This piece ends the walking shaft of a toy on its left side and swings a leg there. Measured outward from the gearbox's middle, the 2.5 mm shaft has a flat, 0.5 mm deep and on the side away from the throw, from 7 mm to its end at 12.6 mm, the ABS gearbox wall's inner face is at 10.2 mm, and the leg's acetal lever, 2.1 mm thick with a 3.1 mm slot, starts at 14.6 mm. The slot needs a throw of 3 mm. A clutch spring 3.9 mm across pushes the piece outward with 10 N from 7.2 mm, the most torque is 0.105 N m, and the slot pushes back with 47 N when the leg is twisted. Once a turn, with the throw upward, it must release a switch leaf that lies 3.8 mm above the axis and closes when lifted 0.7 mm. The hole in the wall may be up to 9.5 mm; 100,000 pieces are needed a year, running at 74 rpm in grease.

Crank pin, bearing journal and switch cam are one acetal moulding, so nothing has to be timed between them. Acetal slides well on the ABS wall. The lever is acetal too, and that pair wears and squeaks when dry, so the pin depends on the grease in its slot.

The journal is 9.2 mm across because the pin must pass through the wall with it: 3 mm of throw and 1.5 mm of pin radius need 4.5 mm, and the journal has 4.6. The 3 mm pin takes up to 47 N, some 1.25 mm from its root, which bends it to about 22 MPa.

Inside the wall, a 10 mm cam lifts the leaf 1.2 mm, and a flat at 3.8 mm lets it open at home. The cam's outer shoulder, at 10.1 mm, takes the spring's thrust on the wall.

The 2.44 mm bore is tight on the shaft. A key in it meets the flat and fixes the angle, with a lead-in for pressing.

The part in FreeCAD (millimetres):

```python
"""Left crank. z = 0 is the gearbox's middle, the finished piece runs outward along -z, and its throw points to +y.
Its pin stands in line with that of the crank on the shaft's other end: both fore legs swing together, so the toy does not roll."""

import FreeCAD as App
import Part
from FreeCAD import Vector

THROW = 3
TIGHT = 0.06
CRANK_SHAFT_D, CRANK_SHAFT_HALF = 2.5, 12.6
KEY_DEEP, KEY_FROM = 0.5, 7  # the flats at both ends of the shaft lie in one plane, and time its two cranks
BOX_IN = 10.2
CRANK_JOURNAL = 9.2
CAM_R = 5
CAM_FLAT = 3.8
CAM_Z = 7.2
CAM_END = BOX_IN - 0.1
PIN_D = 3
HUB_Y = 14.6
LEVER_THICK = 2.1
Z = Vector(0, 0, 1)


def pilot(at, d, depth):
    """A cored hole with a lead-in."""
    return turned((0, 0), (d / 2 + 0.3, 0), (d / 2, 0.3), (d / 2, depth), (0, depth)).translated(at)


def turned(*corners):
    """A solid of revolution about z through corners (r, z)."""
    points = [Vector(r, 0, z) for r, z in corners]
    return Part.Face(Part.makePolygon(points + points[:1])).revolve(Vector(0, 0, 0), Z, 360)


def stud(at, d, length):
    """A pin with a chamfered end."""
    return turned((0, 0), (d / 2, 0), (d / 2, length - 0.3), (d / 2 - 0.3, length), (0, length)).translated(at)


def keyed_bore(d, z0, end):
    """A tight bore from z0 for a shaft that ends there; the key in it has a lead-in."""
    flat, start = KEY_DEEP - d / 2, max(z0, KEY_FROM + 0.2)
    corners = [(-d, start), (flat - 0.3, start), (flat, start + 0.4), (flat, end), (-d, end)]
    points = [Vector(-d, y, z) for y, z in corners]
    key = Part.Face(Part.makePolygon(points + points[:1])).extrude(Vector(2 * d, 0, 0))
    return pilot(Vector(0, 0, z0), d - TIGHT, end - z0).cut(key)


def journal(d, end, throw, pin_d, pin_end):
    """It goes out through the gearbox's wall from inside, and carries a crank pin on its end."""
    return [
        turned((0, CAM_END), (d / 2, CAM_END), (d / 2, end - 0.3), (d / 2 - 0.3, end), (0, end)),
        stud(Vector(0, throw, end - 0.4), pin_d, pin_end - end + 0.4),
    ]


def walk_journal():
    return journal(CRANK_JOURNAL, HUB_Y - 0.2, THROW, PIN_D, HUB_Y + LEVER_THICK + 0.1)


def cam(z0):
    """Its flat lets a leaf switch open, and its end is the shoulder that bears on the gearbox's wall."""
    disc = Part.makeCylinder(CAM_R, CAM_END - z0, Vector(0, 0, z0))
    return disc.cut(Part.makeBox(2 * CAM_R, CAM_R - CAM_FLAT, BOX_IN, Vector(-CAM_R, CAM_FLAT, 0)))


piece = cam(CAM_Z).multiFuse(walk_journal()).removeSplitter()
piece = piece.cut(keyed_bore(CRANK_SHAFT_D, CAM_Z, CRANK_SHAFT_HALF))

result = piece.mirror(Vector(0, 0, 0), Z)
Part.show(result)
```
